We need six nozzles a year for small underwater thrusters. Each surrounds a propeller, holds its motor and fixes the thruster to the vehicle.

z runs downstream along the axis, with z = 0 at the middle of the mounting.
- Propeller: 76 mm across, blades between z = -14 and -4. Its 41 mm hub ends bluntly at z = 1.5, and the flow behind it should close smoothly. Two screw heads on the hub's end reach z = 3.2, within 12.4 mm of the axis.
- Motor carrier: four arms at 90 degrees, with ends 8 mm wide from z = -26 to -16, reaching radius 44.3. It slides in from upstream. A 2.9 mm countersunk screw enters each end radially at z = -21.
- Mounting: a flat face 50 mm from the axis, in line with one arm, with M3 screws on a 19 mm square that reach in up to 4.5 mm.
- A finger guard of 92 mm outside diameter may sit on the outlet face and be tied on.

Load: 22 N along the axis, either way. Pool and sea water.

Nozzle, foot and tail fairing are one piece in PA12, printed from powder. Six pieces pay for no mould, and powder needs no supports under the fairing. The axis stands upright in the printer, so that the throat comes out round.

The throat is 79 mm, which leaves 1.5 mm round the blades. It flares to the inlet at z = -30 and opens a little to 88 mm at z = 18, where the guard seats on a rim 92 mm across.

The hollow fairing starts at 41 mm diameter, 1 mm behind the hub, and closes at z = 41. Four struts 3 mm thick hold it. They stand between the motor's arms and give the guard's ties something to go round.

Slots open to the inlet take the arms with 0.2 mm on each side, so the screws only have to keep the motor in.

Thrust on a 50 mm lever makes 1.1 N m, or 29 N on each screw of the foot. Plastic threads would wear with refitting, so the holes take melted-in M3 inserts.

The model, in CadQuery:

```python
"""Duct. The nozzle, its foot, and the tail cone on four struts."""

import math

import cadquery as cq

DUCT_OD, DUCT_ID, DUCT_OUTLET_D = 97, 79, 92
INLET_Z, OUTLET_Z = -30, 18
FOOT_X, FOOT_W, FOOT_PITCH = 50, 28, 19
INSERT_D, INSERT_L = 4, 5
POD_D = 41  # propeller hub and tail cone
TAIL_Z = (2.5, 41)
STRUT_T, STRUT_Z = 3, (6, 17.5)
ARM_END_W = 8
ARM_END_R = 44.3
ARM_END_Z = (-26, -16)
ARM_PLAY = 0.2
ARM_SCREW_R, ARM_SCREW_Z = 49, -21


def block(xs, ys, zs):
    """A box between two values on each axis."""
    size = [abs(b - a) for a, b in (xs, ys, zs)]
    return cq.Workplane("XY").box(*size).translate((sum(xs) / 2, sum(ys) / 2, sum(zs) / 2))


def facing(angle, r):
    """An upright sketch plane r from the z axis, facing outward."""
    c, s = math.cos(math.radians(angle)), math.sin(math.radians(angle))
    return cq.Workplane(cq.Plane(origin=(r * c, r * s, 0), xDir=(-s, c, 0), normal=(c, s, 0)))


def span(middle, width):
    return middle - width / 2, middle + width / 2


throat, outer, outlet, pod = DUCT_ID / 2, DUCT_OD / 2, DUCT_OUTLET_D / 2, POD_D / 2

# The inlet lip is an arc that runs tangent into the bore at z = -14
lip_x, lip_z = outer - 3 - throat, -14 - INLET_Z
lip_r = (lip_x**2 + lip_z**2) / (2 * lip_x)
lip_half = math.atan2(lip_x, lip_z)
lip_middle = (throat + lip_r * (1 - math.cos(lip_half)), -14 - lip_r * math.sin(lip_half))

nozzle = (
    cq.Workplane("XZ")
    .moveTo(throat, -14)
    .lineTo(throat, 4)
    .tangentArcPoint((outlet - 2, OUTLET_Z), relative=False)
    .lineTo(outlet, OUTLET_Z)
    .lineTo(outer - 1, -8)
    .lineTo(outer, -12)
    .lineTo(outer, INLET_Z + 1)
    .lineTo(outer - 1, INLET_Z)
    .lineTo(outer - 3, INLET_Z)
    .threePointArc(lip_middle, (throat, -14))
    .close()
    .revolve(360, (0, 0), (0, 1))
)
tail = (
    cq.Workplane("XZ")
    .moveTo(pod, TAIL_Z[0])
    .threePointArc((14.5, 23), (0.5, TAIL_Z[1]))
    .lineTo(0, TAIL_Z[1])
    .lineTo(0, TAIL_Z[1] - 9)
    .lineTo(13, 17)
    .lineTo(pod - 4, TAIL_Z[0])
    .close()
    .revolve(360, (0, 0), (0, 1))
)
duct = nozzle.union(tail)

for k in range(4):
    strut = (
        facing(45 + 90 * k, pod - 4)
        .center(0, sum(STRUT_Z) / 2)
        .slot2D(STRUT_Z[1] - STRUT_Z[0], STRUT_T, 90)
        .extrude(outlet - 1.2 - (pod - 4))
    )
    duct = duct.union(strut)

foot = block((FOOT_X - 7, FOOT_X), span(0, FOOT_W), span(0, FOOT_W)).edges("|X").fillet(5)
duct = duct.union(foot)

pad = block((outer - 2, ARM_SCREW_R), span(0, 10), ARM_END_Z)
pocket = block((throat - 2, ARM_END_R + ARM_PLAY), span(0, ARM_END_W + 2 * ARM_PLAY), (INLET_Z, ARM_END_Z[1]))
for k in range(4):
    duct = duct.union(pad.rotate((0, 0, 0), (0, 0, 1), 90 * k))
    duct = duct.cut(pocket.rotate((0, 0, 0), (0, 0, 1), 90 * k))
    duct = (
        duct.copyWorkplane(facing(90 * k, ARM_SCREW_R))
        .pushPoints([(0, ARM_SCREW_Z)])
        .cskHole(2 * 1.6, 2 * 2.9, 90, depth=6)
    )

inserts = (
    cq.Workplane("YZ", origin=(FOOT_X, 0, 0))
    .rarray(FOOT_PITCH, FOOT_PITCH, 2, 2)
    .circle(INSERT_D / 2)
    .extrude(-INSERT_L - 1.5)
)
result = duct.cut(inserts)
```
